Staff take this panel off the back of the robot's base to change the battery. It also carries the charging mouth. Origin: floor, robot's centre; the back is -y.

- Opening in the skirt: 290 wide, sill at height 105, lower corners 25; the skirt's radius is 254.4 outside and 251.4 inside at the sill.
- Chassis edge behind the sill: radius 247.8, from 100 to 106.35.
- Deck: top at 226.1, M4 threads at (±60, -229.5), reached from above.
- Shoulder cover, removed first: inside radius 250 from 240.5 up.
- Charging mouth: 132 x 27, centred at height 151, its flange seated at y = -228; 3.5 x 13 tapping screws at x ±78.
- Ultrasonic sensor: 16 mm, rubber sleeve, at x = 0, height 118, looking back.

It bears the mouth, under 0.3 kg, and gentle docking pushes. 1,000 a year.

Two screws must be enough, so the lower edge hooks in. A foot 3 mm thick hangs 4 mm below the sill, in the gap of 3.6 mm between skirt and chassis. The panel lifts a few millimetres and comes away backward. At the top, two lugs lie on the deck and are screwed from above, and a stepped-in rim goes under the shoulder, which covers it all.

It is injection moulded in ABS with a 3 mm wall, to match the skirt round it, and leaves a seam of 0.5 mm.

Sensor tube, mouth opening and screw bosses all point backward, which is the way the tool opens. The sensor's bore narrows outward by 0.6 degrees, so its sleeve wedges in. The mouth passes through an opening of 132.5 x 27.5 mm. Two bosses of 7.8 mm reach in to y = -228, with 2.8 mm pilot holes 10.5 mm deep for the tapping screws.

The part in CadQuery (millimetres):

```python
"""Battery hatch. Its foot stands between skirt and chassis, its lugs lie on the deck, and the shoulder closes over its spigot."""

import math
import cadquery as cq

SIDES = (-1, 1)  # left, right
WALL = 3
DRAFT = 1
SEAM = 0.5
PLATE = 4.76
THICK = 6.35
CLEAR = {3: 3.4, 3.5: 3.9, 4: 4.5, 6: 6.6}  # clearance holes, ISO 273 medium
TAPPING_PILOT = 2.8
TAPPING_BOSS = 7.4


def mirrored(*points):
    """Each point on the left and on the right."""
    return [(side * x, y) for x, y in points for side in SIDES]


CHASSIS_Z, PILLAR_L = 100, 115
CHASSIS_TOP = CHASSIS_Z + THICK
DECK_Z = CHASSIS_TOP + PILLAR_L
DECK_TOP = DECK_Z + PLATE
BASE_R, SKIRT_Z, SKIRT_TOP, SKIRT_TOP_R = 255, 26, 240, 253
BAND_Z, BAND_H, BAND_DEPTH = 39, 12, 2
MOUTH_W, MOUTH_H, MOUTH_Z = 132, 27, 151
MOUTH_BACK, MOUTH_SCREW_X = -228, 78
SONAR_D = 16
SONAR_GRIP = 14
REAR_SONARS = [(0, 118)]
LUG_W = 20
LUG_T = 3
LUG_DRAFT = 0.6
HATCH_HALF, HATCH_Z, HATCH_R = 145, 105, 25
HATCH_SCREWS, TONGUE_R, TONGUE_DROP, TONGUE_ARC = mirrored((60, -229.5)), (248.2, 251.2), 4, 50


def slope(degrees):
    return math.tan(math.radians(degrees))


def peg(d, start, end, draft):
    """A round boss or hole, d across at its start, narrowing by the draft."""
    start = cq.Vector(*start)
    way = cq.Vector(*end) - start
    return cq.Workplane(obj=cq.Solid.makeCone(d / 2, d / 2 - way.Length * slope(draft), way.Length, start, way))


def pad(width, height, radius):
    """Rounded rectangle."""
    return cq.Sketch().rect(width, height).vertices().fillet(radius)


def turned(profile, arc=360):
    """Revolves radius, z points about z."""
    return cq.Workplane("XZ").polyline(profile).close().revolve(arc, (0, 0), (0, 1))


def tongue(x, y, z):
    """It comes from the skirt and ends 8 past the spot; it has its named thickness where the plate ends."""
    reach = BASE_R + y
    grow = 2 * (reach - 5) * slope(LUG_DRAFT)
    return (
        cq.Workplane("ZX", origin=(x, y - reach, z))
        .placeSketch(pad(LUG_T + grow, LUG_W + grow, 1))
        .extrude(reach + 8, taper=LUG_DRAFT)
    )


def lug(x, y, z):
    """A tongue that is slotted for its screw."""
    slot = cq.Workplane("XY", origin=(x, y + 7, z - LUG_T)).slot2D(20, CLEAR[4], 90).extrude(2 * LUG_T)
    return tongue(x, y, z).cut(slot)


def skirt_radius(z):
    return BASE_R - (BASE_R - SKIRT_TOP_R) * (z - BAND_Z - BAND_H) / (SKIRT_TOP - BAND_Z - BAND_H)


def sonar_face(x, z):
    return math.sqrt(skirt_radius(z) ** 2 - (abs(x) + SONAR_D / 2) ** 2)


def skirt_body(inset):
    """The skirt's skin as a solid: rounded foot, groove for the dark band, and a spigot that enters the shoulder."""
    lead, step, top = inset * 0.8, SKIRT_TOP_R - WALL - SEAM, SKIRT_TOP + 5
    low, high, past = BAND_Z - lead, BAND_Z + BAND_H + lead, 60 * bool(inset)
    skin = [
        (BASE_R - 3, SKIRT_Z - past),
        (BASE_R - 3, SKIRT_Z),
        (BASE_R - 0.5, SKIRT_Z + 5),
        (BASE_R, low - 0.4 - inset / 2),
        (BASE_R - BAND_DEPTH, low),
        (BASE_R - BAND_DEPTH, high),
        (BASE_R, high + 0.4 + inset / 2),
        (SKIRT_TOP_R, SKIRT_TOP - 1.6 * inset),
        (step, SKIRT_TOP - 0.6 * inset),
        (step, top + past),
    ]
    return turned([(0, SKIRT_Z - past), *[(r - inset, z) for r, z in skin[not inset:]], (0, top + past)])


(inner, outer), edge = TONGUE_R, HATCH_Z + SEAM
foot = turned(
    [
        (inner, HATCH_Z - TONGUE_DROP),
        (outer - 0.6, HATCH_Z - TONGUE_DROP),
        (outer, HATCH_Z - 3),
        (outer, edge),
        (outer + 1, edge),
        (outer + 1, edge + 4),
        (inner, edge + 0.5),
    ],
    TONGUE_ARC,
).rotate((0, 0, 0), (0, 0, 1), -90 - TONGUE_ARC / 2)

opening = (
    cq.Workplane("XZ", origin=(0, -150, edge + 200))
    .placeSketch(pad(2 * (HATCH_HALF - SEAM), 400, HATCH_R - SEAM))
    .extrude(150)
)
hatch = skirt_body(0).cut(skirt_body(WALL)).intersect(opening).union(foot)

within = skirt_body(WALL / 2)
for x, y in HATCH_SCREWS:
    hatch = hatch.union(lug(x, y, DECK_TOP + LUG_T / 2).intersect(within))

for x, z in REAR_SONARS:
    face = sonar_face(x, z)
    tube = peg(SONAR_D + 5.5, (x, -face - 20, z), (x, SONAR_GRIP - face, z), DRAFT)
    # The bore narrows outward, so that each sensor's rubber sleeve wedges in.
    bore = peg(SONAR_D + 0.1, (x, SONAR_GRIP + 1 - face, z), (x, -300, z), 0.6)
    hatch = hatch.union(tube.intersect(within)).cut(bore)

mouth = (
    cq.Workplane("XZ", origin=(0, -235, MOUTH_Z))
    .placeSketch(pad(MOUTH_W + SEAM, MOUTH_H + SEAM, 4))
    .extrude(30)
)
hatch = hatch.cut(mouth)
for x, z in mirrored((MOUTH_SCREW_X, MOUTH_Z)):
    hatch = hatch.union(peg(TAPPING_BOSS + 0.4, (x, -239.9, z), (x, MOUTH_BACK, z), DRAFT))
    hatch = hatch.cut(peg(TAPPING_PILOT, (x, MOUTH_BACK, z), (x, MOUTH_BACK - 10.5, z), 0.5))

result = hatch
```
